This is the side wall of a flameproof hull, two per robot, 300 a year. Coordinates are (y, z) in mm, y rearward, z above ground.

It closes the end of a bent tub, 9.53 thick with inside bend radius 22. The tub's outside runs (-578, 343), (-578, 215), (-459, 115), (535, 115), (606, 175), (606, 302.5), (515, 302.5). Decks lie on top, at z 343 back to y -140 and at z 302.5 behind that. A cross wall stands just ahead of y -140.

At (526, 226) a drive housing enters with a spigot of 102, and six M8 screws on a radius of 59 pass through to it. They hold a bearing cartridge, whose flange of 136 lies on the plate's outer face. Bosses with 26 mm spigots carry the running gear at (-300, 246), (-15, 240) and (368, 240).

Inside pressure is 1 MPa in an explosion and 1.5 on test. All joints are gas-tight for life.

A flat plate of S355, laser cut, is enough, because every neighbour meets it at an edge, a round hole or one of its flat faces. It is welded in. The outline follows the tub's inner face, bend radii included, so the weld gap stays even. The top steps down at y -140 to meet both decks.

Pressure sets the thickness. The front bay is 218 mm high and about twice as long, so at 9.53 mm the clamped edge sees 0.497 x 1 x 218² / 9.53² = 260 MPa, against a yield of 355. At 1.5 MPa the same sum gives 390 for a full rectangle. The sloping nose shortens the panel only from 419 to 394 on average, which leaves 0.487 x 1.5 x 218² / 9.53² = 382, 8% over the yield. So on test the wall's surface yields at its long edges. The section gives way only when it yields right through, at 1.5 x 355 = 532 by the same sum, but the wall may keep a slight bulge, and the pressure test must prove it.

The spigot holes have 0.3 mm of clearance, so the housing and bosses locate themselves before welding. The six 9 mm screw holes are drilled after welding, through to the housing, so that they line up.

The part in CadQuery (millimetres):

```python
"""Side plate."""

import math
import cadquery as cq

CLEAR = {3: 3.4, 4: 4.5, 5: 5.5, 6: 6.6, 8: 9, 10: 11, 12: 13, 16: 17}  # clearance drills
WALL = 9.53
HULL_BEND_R = 22
FRONT_Y = -578
STEP_Y = -140
REAR_Y, TAIL_Y = 606, 515
NOSE_Z = 215
BELLY_Z, BELLY_FRONT_Y, BELLY_REAR_Y, STERN_Z = 115, -459, 535, 175
BATTERY_DECK_Z, DRIVE_DECK_Z = 360, 325
BATTERY_DECK_T, DRIVE_DECK_T = 17, 22.5  # what is left when the welded hull has been faced
BATTERY_RIM_Z, DRIVE_RIM_Z = BATTERY_DECK_Z - BATTERY_DECK_T, DRIVE_DECK_Z - DRIVE_DECK_T
TUB_LINE = [(FRONT_Y, BATTERY_RIM_Z), (FRONT_Y, NOSE_Z), (BELLY_FRONT_Y, BELLY_Z), (BELLY_REAR_Y, BELLY_Z),
            (REAR_Y, STERN_Z), (REAR_Y, DRIVE_RIM_Z), (TAIL_Y, DRIVE_RIM_Z)]
SPROCKET = (526, 226)
MOUNTS = [(-300, 246), (-15, 240), (368, 240)]
MOUNT_PILOT_D = 26
SEAT_PILOT_D = 102
SEAT_SCREW_R = 59


def polar(r, degrees, about=(0, 0)):
    return about[0] + r * math.cos(math.radians(degrees)), about[1] + r * math.sin(math.radians(degrees))


def heading(a, b):
    return math.degrees(math.atan2(b[1] - a[1], b[0] - a[0]))


def circle_of(count, r, start=0, about=(0, 0)):
    return [polar(r, start + 360 * k / count, about) for k in range(count)]


def turns(line):
    """The angle by which a polyline turns left at each corner."""
    ways = [heading(a, b) for a, b in zip(line, line[1:])]
    return [(b - a + 180) % 360 - 180 for a, b in zip(ways, ways[1:])]


def inset(line, by):
    """The parallel to a polyline, on its left."""
    ways = [heading(a, b) for a, b in zip(line, line[1:])]
    corners = [polar(by / math.cos(math.radians(t / 2)), w + t / 2 + 90, p) for p, w, t in zip(line[1:], ways, turns(line))]
    return [polar(by, ways[0] + 90, line[0]), *corners, polar(by, ways[-1] + 90, line[-1])]


CARTRIDGE_SCREWS = circle_of(6, SEAT_SCREW_R, about=SPROCKET)

inner = inset(TUB_LINE, WALL)
plate = (
    cq.Workplane("XY")
    .polyline([*inner, (TAIL_Y, DRIVE_RIM_Z), (STEP_Y, DRIVE_RIM_Z), (STEP_Y, BATTERY_RIM_Z)])
    .close()
    .extrude(WALL)
    .edges("|Z")
    .filter(lambda e: any(math.dist(e.Center().toTuple()[:2], p) < 0.1 for p in inner[1:-1]))
    .fillet(HULL_BEND_R)
)
plate = (
    plate.faces(">Z")
    .workplane(origin=(0, 0, 0))
    .pushPoints([SPROCKET])
    .hole(SEAT_PILOT_D + 0.3)
    .pushPoints(CARTRIDGE_SCREWS)
    .hole(CLEAR[8])
    .pushPoints(MOUNTS)
    .hole(MOUNT_PILOT_D + 0.3)
)

result = plate
```
